In a toy car's steering gearbox, this part turns 39° each way on a fixed 1.5 mm steel pin and pushes the tie bar from side to side. Distances run forward from the axle's centreline, along the pin. The pin is free between walls at 8.9 and 24.8 mm.

An eight-tooth PA6 pinion drives it: module 0.5, profile shift +0.4, 9.5 mm to one side, with teeth from 11.5 to 15.5 mm. The tie bar lies between 9.95 and 12.45 mm. Its upright slot is 3.0 mm wide, and it must be pushed at 7.5 mm below the pin. Stall torque is 23 N mm.

A centring spring with a 4.1 mm bore sits round the pin, 5.5 mm long and centred at 19.1 mm. Its two legs hang down 2.7 mm apart, and the part must take one leg along in either direction. A fixed post stands between the same legs from 4.15 mm below the pin. We'll order 100,000 a year.

At 9.5 mm from an eight-tooth pinion, the full gear has 30 teeth. A swing of 39° each way uses only a part of it, so I keep a 108° segment, nine teeth, 2.4 mm wide. Its profile shift is −0.4, to match the pinion. The tooth force is 23/7.5 = 3.1 N.

A 2.8 mm peg points back into the tie bar's slot with 0.2 mm of play. At full swing its sideways lever is 5.8 mm, so it pushes with 3.9 N. At 1.7 mm from its root that gives about 3 MPa.

The hub is 15.4 mm long and nearly fills the space between the walls, so the sector can't tilt much on its thin pin. It is about 3.8 mm thick and also carries the spring's coil. A shoulder keeps the coil off the teeth. Under the coil runs a lug about as wide as the fixed post, which ends 4.0 mm below the pin and so passes over it.

Acetal suits the bore on steel and the teeth against PA6. It is moulded in one piece.

The model, in build123d:

```python
"""Steering sector."""

import math
from build123d import *

DRAFT = 1.0
RIB_DRAFT = 0.6  # on thin walls and ribs
PLAY = 0.2  # running fits, on the diameter
STEER_PIN_D = 1.5
MODULE, PRESSURE_ANGLE, BACKLASH, SHIFT, TIP_TRIM = 0.5, 20.0, 0.12, 0.4, 0.08  # the small gears' tips are trimmed, to leave a land
SECTOR_Z = 30
SECTOR_TEETH = 9
PEG_D = 2.8
PEG_R = 7.5
SECTOR_Y = (-9.1, -12.9, -15.3, -24.5)
SECTOR_HUB_D = 3.7
COIL_Y = -19.1
COIL_WIRE = 0.5
COIL_PITCH = 0.55
COIL_CROSS = 10
COIL_TURNS = 9 + COIL_CROSS / 180
SPRING_LUG = (3.35, 1.0, -21.2)  # radius, thickness, z of its end with a minus
TRIM_CAM = (2.7, -4.15)
SIDES = (1, -1)


def outline(points):
    """A sketch through its corners; a third number rounds that corner."""
    with BuildSketch() as sketch:
        Polygon(*[p[:2] for p in points], align=None)
        for p in points:
            if len(p) > 2:
                fillet(sketch.vertices().sort_by_distance((p[0], p[1], 0))[0], p[2])
    return sketch.sketch


def disc(d, u=0, v=0):
    with BuildSketch() as sketch:
        with Locations((u, v)):
            Circle(d / 2)
    return sketch.sketch


def stadium(d, u0, v0, u1, v1):
    with BuildSketch() as sketch:
        SlotCenterPoint(((u0 + u1) / 2, (v0 + v1) / 2), (u1, v1), d)
    return sketch.sketch


def pad(shape, start, stop, axis="z", lean=DRAFT, bevel=0):
    """A sketch or outline extruded along an axis; its draft narrows it on the way, and bevel breaks the far edge."""
    plane = {"x": Plane.YZ.offset(start), "y": Plane.XZ.offset(-start), "z": Plane.XY.offset(start)}[axis]
    way = Vector(*[math.copysign(axis == a, stop - start) for a in "xyz"])
    with BuildPart() as feature:
        extrude(plane * (outline(shape) if isinstance(shape, list) else shape), abs(stop - start), dir=way)
        if lean:
            draft(feature.faces().sort_by(Axis((0, 0, 0), way))[1:-1], Plane(plane.origin, z_dir=way), lean)
        if bevel:
            chamfer(feature.faces().sort_by(Axis((0, 0, 0), way))[-1].edges(), bevel)
    return feature.part


def turned(points, axis=Axis.Z):
    """A section revolved: (r, z) about z, or (x, r) about x."""
    with BuildPart() as feature:
        revolve((Plane.XZ if axis == Axis.Z else Plane.XY) * outline(points), axis)
    return feature.part


def gear(teeth, shift=0.0):
    """An involute gear's outline, with a tooth on +x."""
    pitch, angle = MODULE * teeth / 2, math.radians(PRESSURE_ANGLE)
    base, tip, root = pitch * math.cos(angle), tip_r(teeth, shift), pitch - MODULE * (1.25 - shift)
    involute = lambda a: math.tan(a) - a
    thick = MODULE * (math.pi / 2 + 2 * shift * math.tan(angle)) - BACKLASH / 2
    half = lambda r: thick / (2 * pitch) + involute(angle) - involute(math.acos(min(base / r, 1)))
    polar = lambda r, a: (r * math.cos(a), r * math.sin(a))
    low, step = max(base, root), 2 * math.pi / teeth
    with BuildSketch() as sketch:
        with BuildLine():
            for a in [k * step for k in range(teeth)]:
                for s in SIDES:
                    ThreePointArc(*[polar(r, a + s * half(r)) for r in (low, (low + tip) / 2, tip)])
                    if root < low:
                        Line(polar(root, a + s * half(low)), polar(low, a + s * half(low)))
                Line(polar(tip, a - half(tip)), polar(tip, a + half(tip)))
                Line(polar(root, a + half(low)), polar(root, a + step - half(low)))
        make_face()
    return sketch.sketch


def tip_r(teeth, shift=0.0):
    return MODULE * (teeth / 2 + 1 + shift) - (TIP_TRIM if shift > 0 else 0)


def running_bore(shaft_d, start, stop, chamfer=0.2):
    """The bore of a gear that idles, drafted from both ends toward its middle."""
    waist = shaft_d / 2 + PLAY / 3
    wide = waist + (stop - start) / 2 * math.tan(math.radians(RIB_DRAFT))
    return turned([(0, start), (wide + chamfer, start), (wide, start + chamfer), (waist, (start + stop) / 2), (wide, stop - chamfer), (wide + chamfer, stop), (0, stop)])


hub, start, stop, end = [-y for y in SECTOR_Y]
span, (lug_r, lug_t, lug_end) = math.pi * SECTOR_TEETH / SECTOR_Z, SPRING_LUG
shoulder = disc(2 * lug_r - lug_t + 0.5)
with BuildPart() as sector:
    with BuildSketch(Plane.XY.offset(start)):
        add(gear(SECTOR_Z, -SHIFT))
        add(outline([(0, 0), *[(20 * math.cos(span), s * 20 * math.sin(span)) for s in SIDES]]), mode=Mode.INTERSECT)
        add(outline([(-2.4, 0), (-2.4, -lug_r - 1), (-2.0, -PEG_R), (2.0, -PEG_R), (3.8, -5.0), (2, 0)]))
        add([disc(4.0, 0, -PEG_R), shoulder])
    extrude(amount=stop - start)
    add([pad(disc(SECTOR_HUB_D + 0.1), start, hub, lean=RIB_DRAFT), pad(disc(SECTOR_HUB_D + 0.1), stop, end, lean=RIB_DRAFT)])
    add(pad(shoulder, stop, -COIL_Y - COIL_TURNS * COIL_PITCH / 2 - COIL_WIRE / 2 - PLAY / 2))  # behind the spring
    add(pad(disc(PEG_D, 0, -PEG_R), start, hub + 0.2, lean=RIB_DRAFT, bevel=0.3))
    reach = TRIM_CAM[0] / 2 - lug_t / 2  # about as wide as the fixed post
    add(pad(stadium(lug_t + 0.08, -reach, -lug_r, reach, -lug_r), stop, -lug_end, lean=RIB_DRAFT))
    add(running_bore(STEER_PIN_D, hub, end, 0.1), mode=Mode.SUBTRACT)

result = sector.part
```
